- Function: connect two printed tracks electrically, so that a servo can read where its sliding nut is.
- Datum: the nut's flat sole at mid-length. The sole is 4.0 x 1.9 mm.
- Tracks: 1.15 mm below the sole, each 0.6 mm wide, centred 0.75 mm to either side. They are placed for contact 1.2 mm from the datum, towards the gear end.
- Side walls: 2.1 mm apart.
- Fixing point: an oblong plastic stud, 1.0 x 0.5 mm, centred 0.75 mm from the datum towards the gear end. Its staked head is 0.9 mm wide and 0.3 mm high.
- Motion: 9 mm strokes both ways at up to 100 mm/s. The nut can lift or tilt within 0.12 mm of play, and contact must not break.
- Light pressure, as the tracks are thin ink; damp air.
- 200,000 a year.

Contact has to survive 0.12 mm of lift while pressing only lightly on ink. That calls for a soft spring with far more preload than the play: 0.35 mm at about 0.02 N a finger.

There is little length under the nut, so the spring doubles back like a hairpin. A 0.85 mm spine runs from the stud to a cross-piece at the far end. Two fingers, 0.4 mm wide, return from there beside the spine and fall at 26° to the tracks. The spine flexes too.

Fingers formed at 26° would reach 1.15 mm below the sole and only touch the ink, without the 0.35 mm of preload. The knees are therefore bent to 35°, so that the free fingers reach 1.5 mm below the sole. The program draws them free; the tracks press them back to about 26°.

Strip 0.05 mm thick gives 0.02 x 2.3 / 0.000167 = 280 MPa at a finger's root, which spring-temper phosphor bronze stands. It is pierced and formed from strip of its own 1.9 mm width, then gold-plated against damp.

The toes turn up so that they slide both ways. A 0.55 mm wide slot fits the oblong stud and fixes the angle.

The part in OpenSCAD (millimetres):

```openscad
// Wiper, drawn as formed, with its fingers free. Its origin is on the nut's sole at mid-length, and +x points to the gear end.

$fn = 96;

AXIS_H = 3.0;  // the screw's axis, above the board that carries the tracks
FOOT_W = 1.9;
SLIDER_DROP = 1.8;  // axis to sole
STUD_X = -0.75;
STUD_RUN = 0.5;
WIPER_T = 0.05;
WIPER_R = 0.1;
WIPER_L = 3.0;
WIPER_W = FOOT_W;
WIPER_ROOT = 0.4;
WIPER_SPINE_W = 0.85;
FINGER_W = 0.4;
FINGER_SLOPE = 26;  // the slope when pressed on the tracks
FINGER_TOE = 0.25;
KNEE_BEND = 35;  // as formed, which puts the free fingers 0.35 below the tracks' surface
WIPER_HOLE = 0.55;
TRACK_T = 0.05;  // the cured ink, with the copper or mask under it
TRACK_Y = (WIPER_W - FINGER_W) / 2;

WIPER_FALL = AXIS_H - SLIDER_DROP - TRACK_T - WIPER_T;
WIPER_MID_R = WIPER_R + WIPER_T / 2;
FINGER_L = WIPER_FALL / sin(FINGER_SLOPE) - 2 * WIPER_MID_R * tan(FINGER_SLOPE / 2);  // its straight

heel = -WIPER_L / 2;
eps = 0.01;
arc_steps = 24;

// centres of the two bends, in the XZ plane
knee = [heel + WIPER_ROOT, -WIPER_T / 2 - WIPER_MID_R];
crown = knee
    + 2 * WIPER_MID_R * [sin(KNEE_BEND), cos(KNEE_BEND)]
    + FINGER_L * [cos(KNEE_BEND), -sin(KNEE_BEND)];
toe_angle = 2 * FINGER_SLOPE - KNEE_BEND;

function arc(centre, r, from, to) = [
    for (i = [0:arc_steps])
        let (a = from + (to - from) * i / arc_steps)
            centre + r * [cos(a), sin(a)]
];

// one skin of the finger, d above the middle of the sheet
function skin(d) =
    let (bend = arc(crown, WIPER_MID_R - d, -90 - KNEE_BEND, -90 + toe_angle))
        concat(
            [[heel + WIPER_ROOT - eps, d - WIPER_T / 2]],  // runs into the root
            arc(knee, WIPER_MID_R + d, 90, 90 - KNEE_BEND),
            bend,
            [bend[arc_steps] + FINGER_TOE * [cos(toe_angle), sin(toe_angle)]]
        );

function reversed(points) = [for (i = [len(points) - 1:-1:0]) points[i]];

module plate() {
    translate([0, 0, -WIPER_T])
        linear_extrude(WIPER_T)
            difference() {
                union() {
                    translate([heel, -WIPER_W / 2])
                        square([WIPER_ROOT, WIPER_W]);
                    translate([heel, -WIPER_SPINE_W / 2])
                        square([WIPER_L, WIPER_SPINE_W]);
                }
                hull()
                    for (end = [-1, 1])
                        translate([-STUD_X + end * STUD_RUN / 2, 0])
                            circle(d = WIPER_HOLE);
            }
}

module finger() {
    rotate([90, 0, 0])
        linear_extrude(FINGER_W, center = true)
            polygon(concat(skin(-WIPER_T / 2), reversed(skin(WIPER_T / 2))));
}

union() {
    plate();
    for (side = [-1, 1])
        translate([0, side * TRACK_Y, 0])
            finger();
}
```
